Inside a robot's shoulder, a flat cable harness winds and unwinds above a turning belt pulley. A fixed floor must keep harness and belt apart. 300 a year.

Datum: shoulder axis; z = 0 on the housing's ledge; x forward.
- Ledge from x = −62 to −51, 68 mm wide, with M3 threads at x = −56.5: three at y = −26, 0, 26 for this part, two at y = ±13 for a lamp board mounted above it.
- Housing walls: radius 51 round the front, sides straight back to x = −51, where the corners have a radius of 5.5.
- The pulley's top is at z = −0.5. On it turns a disc 76 mm across, its top at z = 2.5; the harness slides from one surface to the other.
- The harness arrives through a passage from y = 34 to 45 that reaches back to x = −84, above the belt. Two stick-on clips, 10 × 9 mm, sit at (−69, 40) and (−34, 40).
- Harness weight: under 1 N.

The cover can only be held at the back, yet it reaches 100 mm forward over a pulley that turns 0.5 mm beneath. Thickness therefore matters twice.

- At 2.5 mm its top is level with the turning disc, so the harness has no step to catch on.
- One newton at the free front bends the two arms beside the hole, taken as straight strips 11.5 mm wide, by about 0.16 mm. Sheet of 1.5 mm would bend by over 0.7 mm and rub.

The outline follows the housing with 0.5 mm of play, at a radius of 50.5 mm. A 78 mm hole clears the disc by 1 mm all round. A tongue 9.5 mm wide runs back through the passage to x = −79 and gives the rear clip its seat.

The three M3 holes are countersunk, so nothing stands up under the lamp board; its two screws pass through plain 3.4 mm holes. The part is flat 5052 sheet, laser cut, then drilled and countersunk. The harness drags across the upper edge of the 78 mm hole as the shoulder turns, and a sharp edge would chafe the insulation. That edge is therefore deburred and rounded by 0.3 mm after cutting. The harness crosses the disc's rim too, so the disc's designer is asked for the same 0.3 mm round on its upper edge.

The part in CadQuery (millimetres):

```python
"""Shoulder belt cover."""

import cadquery as cq

SHOULDER_X = 70
HOUSING_R = 56
HOUSING_BACK = 5
HOUSING_T = 5
BELT_COVER_T = 2.5
BELT_COVER_SCREWS, STATUS_SCREWS = [(-56.5, y) for y in (-26, 0, 26)], [(-56.5, 13), (-56.5, -13)]  # from the shoulder axis
NECK_Y = 40
MOTOR_CAP_D = 76
HOLE_EDGE_R = 0.3  # the harness slides across this edge
CLEAR = {2: 2.4, 2.5: 2.9, 3: 3.4, 4: 4.5, 5: 5.5, 6: 6.6}


def panel(x0, x1, y0, y1, r):
    return (
        cq.Workplane("XY")
        .center((x0 + x1) / 2, (y0 + y1) / 2)
        .rect(x1 - x0, y1 - y0)
        .extrude(BELT_COVER_T)
        .edges("|Z")
        .fillet(r)
    )


def window(centre, size, r):
    return panel(centre[0] - size[0] / 2, centre[0] + size[0] / 2, centre[1] - size[1] / 2, centre[1] + size[1] / 2, r)


r = HOUSING_R - HOUSING_T - 0.5
cover = (
    cq.Workplane("XY")
    .moveTo(0, -r)
    .threePointArc((r, 0), (0, r))
    .lineTo(-r, r)
    .lineTo(-r, -r)
    .close()
    .extrude(BELT_COVER_T)
    .edges("|Z and <X")
    .fillet(6)
)
cover = cover.union(panel(HOUSING_BACK + 3.5 - SHOULDER_X, -40, -33, NECK_Y, 2))
cover = cover.union(window((-SHOULDER_X + 11, NECK_Y - 0.25), (40, 9.5), 2))  # this tongue carries the harness through the neck, over the belt
cover = cover.cut(cq.Workplane("XY").circle(MOTOR_CAP_D / 2 + 1).extrude(BELT_COVER_T))
cover = cover.faces(">Z").edges(cq.selectors.LengthNthSelector(-1)).fillet(HOLE_EDGE_R)  # the hole's rim is the longest edge on top
cover = (
    cover.faces(">Z")
    .workplane(origin=(0, 0, 0))
    .pushPoints(BELT_COVER_SCREWS)
    .cskHole(CLEAR[3], 2 * 1.12 * 3, 90)
)
cover = (
    cover.faces(">Z")
    .workplane(origin=(0, 0, 0))
    .pushPoints(STATUS_SCREWS)
    .hole(CLEAR[3])
)

result = cover
```
